We need the piece that a 200 mm silicon wafer (0.725 mm thick, 53 g) sits on while it is coated at up to 6,000 rpm. It holds the wafer by vacuum, 57 kPa below atmosphere at the weakest. The outer 30 mm of the wafer's back must stay untouched, and flung resist must not be drawn in.

It sits on a stainless hub. With the hub's top face as z 0, the wafer's back is at z +6. The hub has an M27 × 1.5 thread down to z -12 and a 31.95 mm cylinder below z -15. A 6 mm vacuum hole and a 14 × 2 O-ring are in its top face. Drive and braking both reach 3.8 N m, and braking must not undo the joint.

Inertia counts, as the rotor must gain 2,000 rpm/s. It is wiped with acetone. Yearly need: 200.

A wafer 1 mm off centre pulls sideways with 0.053 × 628² × 0.001 = 21 N. The pad is 120 mm across, which leaves 40 mm of the back free. Six ring grooves and four radial ones, 1.5 wide and 0.5 deep, open about 2,050 mm². At 57 kPa they press with 117 N. Outside the last groove a 5 mm land seals against resist.

I turn it from 6061 aluminium for low inertia, then mill the grooves and lap the pad flat. Below the pad a conical skirt widens to 150 mm and throws drips outward. The underside is hollowed to an 8 mm web, which takes off a third of the inertia.

The 48 mm boss has the M27 thread and, below it, a 32 mm register that centres the chuck on the hub. The hub's top face seats it and squeezes the O-ring. Two opposed M4 set screws bear on the hub's cylinder and lock the thread against braking.

The part in FreeCAD (millimetres):

```python
"""Chuck. Here z 0 is the top of the pad, 6 mm above the hub's top face."""

import FreeCAD as App
import Part
from FreeCAD import Vector

CHUCK_D = 150
CHUCK_H = 18
CHUCK_RIM = 2
PAD_D, PAD_H, PAD_HOLE = 120, 3, 3  # wafer chuck for a wafer 200; smaller than the wafer, to keep resist out of the vacuum
RINGS, RING_STEP, SPOKES, GROOVE_W, GROOVE_H = 6, 9, 4, 1.5, 0.5  # vacuum grooves
BOSS_D, BOSS_H, HOLLOW_D, HOLLOW_H, HOLLOW_R = 48, 28, 120, 8, 2
THREAD_D = 27
RELIEF = 3
SEAT_H = 6
REGISTER_D = 32
REGISTER_H = 20.5
GRUB_H = 24  # two opposed set screws lock the thread against braking
M4 = (4, 0.7, 12, 3.3, 15)


def barrel(d, z0, z1):
    """A cylinder between two heights."""
    return Part.makeCylinder(d / 2, abs(z1 - z0), Vector(0, 0, min(z0, z1)))


# pad, conical skirt, hollow underside and boss
section = [(0, 0), (0, -BOSS_H), (BOSS_D / 2, -BOSS_H), (BOSS_D / 2, -HOLLOW_H), (HOLLOW_D / 2, -HOLLOW_H), (HOLLOW_D / 2, -CHUCK_H),
           (CHUCK_D / 2, -CHUCK_H), (CHUCK_D / 2, CHUCK_RIM - CHUCK_H), (PAD_D / 2, -PAD_H), (PAD_D / 2, 0), (0, 0)]
profile = Part.Face(Part.makePolygon([Vector(x, 0, z) for x, z in section]))
chuck = profile.revolve(Vector(0, 0, 0), Vector(0, 0, 1), 360)
hollow_edges = [e for e in chuck.Edges
                if isinstance(e.Curve, Part.Circle) and abs(e.CenterOfMass.z + HOLLOW_H) < 1e-4]
chuck = chuck.makeFillet(HOLLOW_R, hollow_edges)

chuck = chuck.cut(barrel(REGISTER_D, -BOSS_H, -REGISTER_H))
chuck = chuck.cut(barrel(THREAD_D, -REGISTER_H, -SEAT_H))
chuck = chuck.cut(barrel(THREAD_D + 0.5, -SEAT_H - RELIEF, -SEAT_H))
chuck = chuck.cut(barrel(PAD_HOLE, -SEAT_H, 0))
chuck = chuck.cut(Part.makeCylinder(M4[0] / 2, BOSS_D + 1, Vector(-(BOSS_D + 1) / 2, 0, -GRUB_H), Vector(1, 0, 0)))

grooves = []
for k in range(RINGS, 0, -1):
    ring = barrel(2 * k * RING_STEP + GROOVE_W, -GROOVE_H, 0)
    grooves.append(ring.cut(barrel(2 * k * RING_STEP - GROOVE_W, -GROOVE_H, 0)))
spoke = Part.makeBox(RINGS * RING_STEP, GROOVE_W, GROOVE_H, Vector(0, -GROOVE_W / 2, -GROOVE_H))
for k in range(SPOKES):
    grooves.append(spoke.rotated(Vector(0, 0, 0), Vector(0, 0, 1), k * 360 / SPOKES))
chuck = chuck.cut(grooves[0].multiFuse(grooves[1:]).removeSplitter())

result = chuck.removeSplitter()
Part.show(result)
```
